- This part holds the soft foam hide of a dragon's chest in shape, round the steel frame.
- The hide's inside is about 400 mm wide here.
- Datum: the middle of the chest, in a plane across the body. A 10 mm round bar, 292 mm long, lies level across the body just ahead of that plane, 131 mm below the datum. It is welded to the frame and is the only support.
- Four 8 mm rods run lengthwise to a second support further back. They lie 96 mm above and below the datum, 174 mm out on each side, and are welded to this part.
- A visitor may push sideways with 150 N at one of the upper rods.
- The frame's beams and motors pass through the middle, which must stay open.
- 20 a year.

A ring leaves the middle open and backs the foam all round. I bend it from round rod to a 190 mm radius on its centre line, 390 mm over all, so it sits just inside the 400 mm hide. The four lengthwise rods then lie on its outside.

The push sets the rod's thickness. It acts 227 mm above the bar, and the ring's two legs share it: 75 N × 227 mm = 17 N m each. In 10 mm rod, with a section modulus of 98 mm³, that is 173 MPa. An 8 mm rod would see about 340 MPa, which leaves S355 almost nothing.

The ring's ends meet with a gap of little over 1 mm. I turn that joint to one of the two places where the bar crosses, so the weld to the bar also bridges the gap, and the ring needs no butt weld of its own.

The part in FreeCAD (millimetres):

```python
"""Chest hoop."""

import math
import FreeCAD as App
import Part
from FreeCAD import Vector

TRUNK_HOOPS = {"chest": (-105, 492, 190), "belly": (250, 472, 159)}  # x, z, radius
HEAVY_ROD = 10


def polar(r, angle):
    return r * math.cos(math.radians(angle)), r * math.sin(math.radians(angle))


def trunk_hoop(hoop, d):
    """A closed ring; its ends meet on X, where its bar is welded across them."""
    radius = TRUNK_HOOPS[hoop][2]
    start, end = 0.2, 359.8
    section = Part.makeCircle(d / 2, Vector(*polar(radius, start), 0), Vector(*polar(1, start + 90), 0))
    return Part.Face(Part.Wire(section)).revolve(Vector(0, 0, 0), Vector(0, 0, 1), end - start)


result = trunk_hoop("chest", HEAVY_ROD)
Part.show(result)
```
